A wind-up motor needs a one-way drive between its arbor and a 0.6 mm thick wheel that turns freely beside it: it must carry 84 N mm one way and slip the other way while the key is wound. The arbor offers a 5.2 mm seat with a flat 1 mm off its axis, and a sleeve of 7.8 mm diameter will clamp the part there, 0.05 mm from the wheel's face. The wheel has four windows at 90° between radii 4.15 and 6.9 mm, each with a square driving edge 2.5 mm beyond a radius and a radial edge 32° before it; a pinion keeps everything within 10 mm of the axis. Yearly need: 100,000, running with a little oil.

The part has to be stiff along its arms and soft across them, which a thin blade gives: 0.2 mm spring steel, blanked from hardened strip and blackened, with its arms set in the press.

Two opposite arms share the drive, so the arbor gets no side load. Each is 1.8 mm wide at 5.3 mm from the axis and pushes with 84 / (2 × 5.3) = 7.9 N. Counted as a strut with a free tip, an arm, which is free for 7 mm from the end of the slot beside the hub, buckles at about 12 N.

The arms lean 4°, so their tips reach some 0.35 mm into the wheel. While winding, the radial edge lifts them out again, at 3 × 206,000 × 0.2 × 0.35 / (2 × 7²) = 440 MPa, which is why the strip is hardened.

The hub's hole is 5.25 mm with a matching flat. Its outer corners are rounded and stay about 8 mm from the axis.

The model, in build123d:

```python
"""Click. Two spring arms that drop into the main wheel's windows: they drive it, and slip while the key winds."""

from math import cos, radians, sin
from build123d import *

PIVOT_PLAY = 0.05
CLICK_SEAT_D = 5.2
ARBOR_FLAT = 1
CLICK_T, CLICK_HUB, CLICK_Y, CLICK_W, CLICK_ROOT, CLICK_TIP = 0.2, 7.2, 5.3, 1.8, -3.5, 2.5
CLICK_ANGLE = 4
CLICK_R = 1
CLICK_PLAY = 0.25
SIDES = (1, -1)


def bent_strip(points, thickness, radius):
    """The section of a strip whose middle line runs through the points, bent to an inside radius."""
    with BuildSketch() as section:
        with BuildLine():
            FilletPolyline(*points, radius=radius + thickness / 2)
        trace(line_width=thickness)
    return section.sketch


def keyed_hole():
    with BuildSketch() as hole:
        Circle((CLICK_SEAT_D + PIVOT_PLAY) / 2)
        split(bisect_by=Plane.XZ.offset(ARBOR_FLAT + PIVOT_PLAY / 2), keep=Keep.BOTTOM)
    return hole.sketch


CLICK_KNEE = CLICK_ROOT + CLICK_T


def click_hub():
    """The flat middle of the click, as far as the roots of its two arms."""
    inner, top = CLICK_ROOT - 1, CLICK_Y + CLICK_W / 2
    with BuildSketch() as hub:
        with BuildLine():
            for s in SIDES:
                corners = [(CLICK_ROOT, top), (inner - CLICK_W, top), (inner - CLICK_W, -CLICK_HUB / 2), (-inner, -CLICK_HUB / 2), (-inner, CLICK_W - top), (-CLICK_ROOT, CLICK_W - top)]
                FilletPolyline(*((s * x, s * y) for x, y in corners), radius=(CLICK_W, CLICK_W, CLICK_PLAY, CLICK_PLAY))
                Line((s * CLICK_ROOT, s * top), (s * CLICK_ROOT, s * (top - CLICK_W)))
        make_face()
        add(keyed_hole(), mode=Mode.SUBTRACT)
    return hub.sketch


lean, mid, arm = radians(CLICK_ANGLE), CLICK_T / 2, CLICK_TIP - CLICK_KNEE
with BuildPart() as click:
    extrude(click_hub(), amount=CLICK_T, dir=(0, 0, 1))
    for turn in (0, 180):
        with BuildSketch(Plane.XZ.rotated((0, 0, turn)).offset(-CLICK_Y)):
            add(bent_strip([(CLICK_ROOT - 1, mid), (CLICK_KNEE, mid), (CLICK_KNEE + arm * cos(lean), mid - arm * sin(lean))], CLICK_T, CLICK_R))
        extrude(amount=CLICK_W / 2, both=True)

result = click.part
```
